- Job: seal a load-bearing floor cover to the steel deck of a vehicle's hull, against rain and splashes (IP54).
- Datum: the cover's front edge, y = 0, and its centreline, x = 0.
- Cover: 634 mm wide, 951 mm long, 10 mm corner radii.
- Deck openings: two bays, 570 mm wide, together from y = 32 to 922 mm. A strip of deck parts them; no seal is needed between the bays.
- Screws: 26 M6, on a line 14 mm inside the cover's edge, one at each corner of that line and the rest evenly spaced: eight gaps of 115.4 mm along each side, five of 121.2 mm across each end. Their nuts have heads 13 mm in diameter that stand 2 mm above the deck and carry the cover.
- The cover is lifted for servicing and must seal again.
- Quantity: 300 a year, one per vehicle.

The nut heads hold the cover 2 mm above the deck, so the seal has to fill that gap and never carry the load. Closed-cell EPDM foam, 3 mm thick, is squeezed by a third. That closes the joint with light screws and lets the foam spring back after servicing.

The gasket is one closed frame, so it has no joints to leak. Its single opening spans both bays. The frame is 32 mm wide at the sides and front and 29 mm at the rear.

Each nut head passes through a 14 mm hole, 0.5 mm clear all round. At least 7 mm of foam remains outside the holes and 8 mm inside them. The inner strip also keeps water that comes down past a screw out of the bays.

A steel-rule die cuts outline, opening and 26 holes in one stroke.

CAD program (CadQuery, mm):

```python
"""Front gasket. The cover's front edge lies at y = -568 here, and the deck at z = 0."""

import cadquery as cq

HATCH_X, HATCHES = 285, [(-536, -315), (-262, 354), (416, 760)]
COVER_X = 317
COVERS = [(-568, 383), (387, 792)]
COVER_EDGE = 14
COVER_PITCH = 120
FOAM_T = 3
SPACER_D = 13


def cover_holes(y0, y1):
    """The screws round a deck cover."""
    x, a, b = COVER_X - COVER_EDGE, y0 + COVER_EDGE, y1 - COVER_EDGE
    rows, columns = round((b - a) / COVER_PITCH), round(2 * x / COVER_PITCH)
    return [(s * x, a + (b - a) * k / rows) for s in (-1, 1) for k in range(rows + 1)] + [(x * (2 * k / columns - 1), y) for k in range(1, columns) for y in (a, b)]


def deck_gasket(y0, y1, hatches):
    """A frame of closed-cell EPDM foam; the heads of the cover's nuts stop its squeeze at a third."""
    a, b = hatches[0][0], hatches[-1][1]
    window = (
        cq.Workplane("XY")
        .center(0, (a + b) / 2)
        .rect(2 * HATCH_X, b - a)
        .extrude(FOAM_T)
        .edges("|Z")
        .fillet(15)
    )
    return (
        cq.Workplane("XY")
        .center(0, (y0 + y1) / 2)
        .rect(2 * COVER_X, y1 - y0)
        .extrude(FOAM_T)
        .edges("|Z")
        .fillet(10)
        .cut(window)
        .faces(">Z")
        .workplane(origin=(0, 0, 0))
        .pushPoints(cover_holes(y0, y1))
        .hole(SPACER_D + 1)
    )


def make_front_gasket():
    return deck_gasket(*COVERS[0], HATCHES[:2])


result = make_front_gasket()
```
